Between a robot joint's housing and its plastic cover, this seal keeps out splashes and dust, and it must stay in place when the cover is taken off for service. It lies on a flat rim; measured in that plane from the joint's axis, with x toward the rim's high end, a lip inside the seal is an oval 121.2 mm long and 113.6 mm wide, centred at x = 0.76 mm, and the cover's edge above is an ellipse 127.0 by 118.6 mm, centred at x = 0.52 mm. Three screws pull the cover down to fixed posts, which leaves a gap of 1.35 mm for the seal; 12,000 are needed a year.

Fixed posts set the gap, so the seal must be soft enough to fill 1.35 mm without lifting the cover, and thick enough to take up moulding and casting errors. Closed-cell foam 2 mm thick is squeezed by a third, 0.65 mm, and doesn't soak up water.

It is cut with a steel-rule die, which suits a flat ring of this outline. A self-adhesive face keeps it on the housing while the cover is off.

The inner edge follows the lip with 0.1 mm of room, so the lip places the ring as it is stuck down. The outer edge is an ellipse of 126.2 by 117.8 mm, 0.4 mm inside the cover's edge, so the foam doesn't stick out past it, though it can be seen from the side in the 1.35 mm gap. That leaves a strip 2.0 mm wide at the sides and up to 2.6 mm at the low end. It is narrow, and without the lip behind it, it would be hard to lay true.

The model, in FreeCAD:

```python
"""Large gasket."""

import math
import FreeCAD as App
import Part
from FreeCAD import Vector

barrel = 118
CAP_SLOPE = 21
CAP_LIP = 0.3
CAP_WALL = 2.2
GASKET, GASKET_SQUEEZE, GASKET_INSET = 2, 0.65, 0.1  # self-adhesive foam
SEAT_LIP, SEAT_LIP_PLAY = 2.6, 0.3  # the housing's lip, which centres gasket and cap


def lip_oval(grow=0):
    """The lip in the cap's plane, which the cap's round mouth just passes along the joint's axis: four arcs, each as its start and middle."""
    rise, run, across = math.sin(math.radians(CAP_SLOPE)), math.cos(math.radians(CAP_SLOPE)), barrel / 2 + CAP_LIP - CAP_WALL - SEAT_LIP_PLAY
    high, low = (across + (GASKET - GASKET_SQUEEZE) * rise) / run, (across - SEAT_LIP * rise) / run
    a, b, middle = (high + low) / 2 + grow, across + grow, (high - low) / 2
    tight, flat = [(a**2 + b**2 + sign * (a - b) * math.hypot(a, b)) / (2 * half) for sign, half in ((-1, a), (1, b))]
    x, y, _ = Vector(a - tight, 0, 0) + Vector(a - tight, flat - b, 0).normalize() * tight
    return [
        (Vector(middle + x, -y, 0), Vector(middle + a, 0, 0)),
        (Vector(middle + x, y, 0), Vector(middle, b, 0)),
        (Vector(middle - x, y, 0), Vector(middle - a, 0, 0)),
        (Vector(middle - x, -y, 0), Vector(middle, -b, 0)),
    ]


def oval_face(arcs):
    edges = [Part.Arc(start, middle, end).toShape() for (start, middle), (end, _) in zip(arcs, [*arcs[1:], arcs[0]])]
    return Part.Face(Part.Wire(edges))


def gasket_edge():
    """The outer ellipse, which lies under the cap's rim: its middle and its two radii."""
    edge = barrel / 2 - GASKET_INSET
    return (GASKET - GASKET_SQUEEZE) * math.tan(math.radians(CAP_SLOPE)), edge / math.cos(math.radians(CAP_SLOPE)), edge


middle, along, across = gasket_edge()
ellipse = Part.Ellipse(Vector(middle, 0, 0), along, across).toShape()
gasket = Part.Face(Part.Wire([ellipse])).extrude(Vector(0, 0, GASKET))
gasket = gasket.cut(oval_face(lip_oval(GASKET_INSET)).extrude(Vector(0, 0, GASKET)))

result = gasket
Part.show(result)
```
